We need the arm that carries a flip-up lid on a small floor robot. Two of them share one steel pin, 2 mm across, and carry the lid by its underside. Take the pin's axis as datum, with the lid shut. The underside lies 6.8 mm above it. Two guide ribs there, 7.2 mm apart, run from 17 to 27 mm behind the pin.

The lid swings up 100 degrees and must stop there. The cover's opening has an edge 11.3 mm behind the pin and 3 mm above it, and its wall rises from there to the lid's underside; the arm has to pass round this edge and may stop against it. You have 8 mm along the pin and 18.5 mm below it. The dust bin stands 18 mm behind the pin, up to 3.1 mm above it, and lifts out past the open arm. People lean on an open lid: allow 2.5 N per arm at the lid's free edge, 71 mm from the pin. 120,000 a year.

A straight arm would run into the cover's edge, so this one is a gooseneck. From the pin a spoke hangs almost straight down, then a curved neck of 13.6 mm inner and 17.5 mm outer radius leads up behind the edge to a foot welded under the lid. After 100 degrees the spoke lies against the edge and stops the lid.

I mould it in polycarbonate, which is tougher than ABS when someone pushes past the stop. It lies flat in the mould and parts in its middle plane, so the whole outline needs no slide. It is 7 mm wide, to sit between the ribs, and its hole is 2.2 mm for a free fit on the pin.

The foot is 2.2 mm thick and is the weakest section. Where it leaves the neck's radius, 2.5 N x 52.9 mm = 132 N mm on 5.6 mm³ gives 24 MPa, even if the lid carries nothing. The 3.9 mm spoke sees about 10 MPa.

The neck's inside corners, at the spoke and under the foot, have a 1 mm radius. The one under the foot is pulled open when someone leans on the lid, and polycarbonate 7 mm wide cracks from a sharp notch, so with sharp corners the toughness I chose it for would be lost there. The radius at the spoke begins 0.7 mm beyond the place that meets the cover's edge, so the stop still lands on the flat. The one under the foot stays 0.9 mm off the bin; the neck itself comes nearer, to 0.5 mm.

The model, in CadQuery:

```python
"""Hinge arm. A gooseneck, drawn about its pin with X rearward and Y up."""

import math
import cadquery as cq

RIB_DRAFT = 0.6
CORNER_R = 1  # inside corners
PLAY = 0.2  # running fits, on the diameter
LEAD_IN = 0.3
TOP_Z = 66
DISH_Y = -46
OPENING_R, COLLAR_Z = 79.5, 60
LID_T = 2.2
LID_Z = TOP_Z - LID_T
HINGE_Y, HINGE_Z, HINGE_X, LID_SWING = -136, 57, 8, 100
HINGE_ARM_W = 7
HINGE_ARM_R = (13.6, 17.5)
HINGE_EYE_R = 2.2
GEAR_PIN = 2


def sin(angle):
    return math.sin(math.radians(angle))


def cos(angle):
    return math.cos(math.radians(angle))


def polar(r, angle, centre=(0, 0)):
    return centre[0] + r * cos(angle), centre[1] + r * sin(angle)


inner, outer = HINGE_ARM_R
under, spoke = LID_Z - HINGE_Z, outer - inner
stop = (DISH_Y - math.sqrt(OPENING_R ** 2 - (HINGE_X + HINGE_ARM_W / 2) ** 2) - HINGE_Y, COLLAR_Z - HINGE_Z)  # the edge of the cover's opening, from the pin
spoke_angle = math.degrees(math.atan2(stop[1], stop[0]) - math.asin(spoke / 2 / math.hypot(*stop))) - LID_SWING


def on_spoke(along, across):
    """A point given along and across the spoke."""
    return polar(across, spoke_angle + 90, polar(along, spoke_angle))


# Inside corners at the spoke and under the foot; sharp, they would crack
foot_y = under - LID_T
foot_round_y = foot_y - CORNER_R
foot_round_x = math.sqrt((outer + CORNER_R) ** 2 - foot_round_y ** 2)
foot_round_angle = math.degrees(math.atan2(foot_round_y, foot_round_x))
spoke_round_v = spoke / 2 + CORNER_R
spoke_round_u = math.sqrt((inner - CORNER_R) ** 2 - spoke_round_v ** 2)
spoke_round_angle = spoke_angle + math.degrees(math.atan2(spoke_round_v, spoke_round_u))

# The neck, with the foot and the near half of the spoke
neck = (
    cq.Workplane("XY")
    .moveTo(0, 0)
    .lineTo(*polar(outer, spoke_angle))
    .threePointArc(polar(outer, (spoke_angle + foot_round_angle) / 2), polar(outer, foot_round_angle))
    .tangentArcPoint((foot_round_x, foot_y), relative=False)
    .lineTo(28, foot_y)
    .lineTo(28, under)
    .lineTo(math.sqrt(inner ** 2 - under ** 2), under)
    .threePointArc(polar(inner, -30), polar(inner, spoke_round_angle))
    .tangentArcPoint(on_spoke(spoke_round_u, spoke / 2), relative=False)
    .lineTo(*on_spoke(0, spoke / 2))
    .close()
    .extrude(HINGE_ARM_W / 2, taper=RIB_DRAFT)
)

spoke_bar = (
    cq.Workplane("XY")
    .center((outer - 0.1) / 2, 0)
    .rect(outer - 0.1, spoke)
    .extrude(HINGE_ARM_W / 2, taper=RIB_DRAFT)
    .rotate((0, 0, 0), (0, 0, 1), spoke_angle)
)

eye = cq.Workplane("XY").circle(HINGE_EYE_R).extrude(HINGE_ARM_W / 2, taper=RIB_DRAFT)

# Both halves narrow away from the middle plane; the pin's bore has a lead-in at its mouth
pin_bore = GEAR_PIN + PLAY
arm = (
    neck.union(spoke_bar)
    .union(eye)
    .mirror("XY", union=True)
    .faces(">Z")
    .workplane(origin=(0, 0, 0))
    .cskHole(pin_bore, pin_bore + 2 * LEAD_IN, 90)
)

result = arm
```
